- Carries the front foot of a hose rail above a robot's forearm.
- The foot's underside must stand 34 mm above a pad on the arm casting, which is left as cast.
- One M12 screw passes through each piece, from the foot into the pad. The two screws are 56 mm apart, and each clamps with about 40 kN.
- The pad is 48 mm wide, and the screws stand on its middle line.
- Hoses shake the rail in every direction.
- Outdoor transport, wash-down.
- 800 a year.

The clamp force must pass through without the piece settling, or the screw loses its tension. I use a plain C45 bush, 28.575 outside with a 13.5 mm hole for the M12. Its ring of 498 mm² carries 40 kN at 80 MPa, far below yield.

The outside is a stock bar size and needs no turning. It also leaves almost 10 mm to each long edge of the pad. The wide face keeps the foot from rocking. The pad's cast skin has high spots, which flatten under the bush at first, so both screws are tightened again after the first day's run.

Both ends are faced to 34 mm and lightly chamfered, so that no burr lifts the foot. The bush is drilled on the lathe in the same clamping, then zinc-plated 8 µm thick and passivated. Mere blackening would rust in outdoor transport and wash-down. The zinc adds only 0.016 mm to the height and takes as much off the hole, so the bush is faced and drilled to the plain sizes.

The part in FreeCAD (millimetres):

```python
"""Rail spacer. Under the top rail's front foot."""

import FreeCAD as App
import Part
from FreeCAD import Vector

CLEAR = {3: 3.4, 4: 4.5, 5: 5.5, 6: 6.6, 8: 9, 10: 11, 12: 13.5, 16: 17.5, 20: 22}
SPACER_L = 34

spacer = Part.makeCylinder(28.575 / 2, SPACER_L)  # then zinc-plated, 0.008 thick
spacer = spacer.cut(Part.makeCylinder(CLEAR[12] / 2, SPACER_L + 2, Vector(0, 0, -1)))
rims = [e for e in spacer.Edges if isinstance(e.Curve, Part.Circle)]
spacer = spacer.makeChamfer(0.5, rims)

result = spacer
Part.show(result)
```
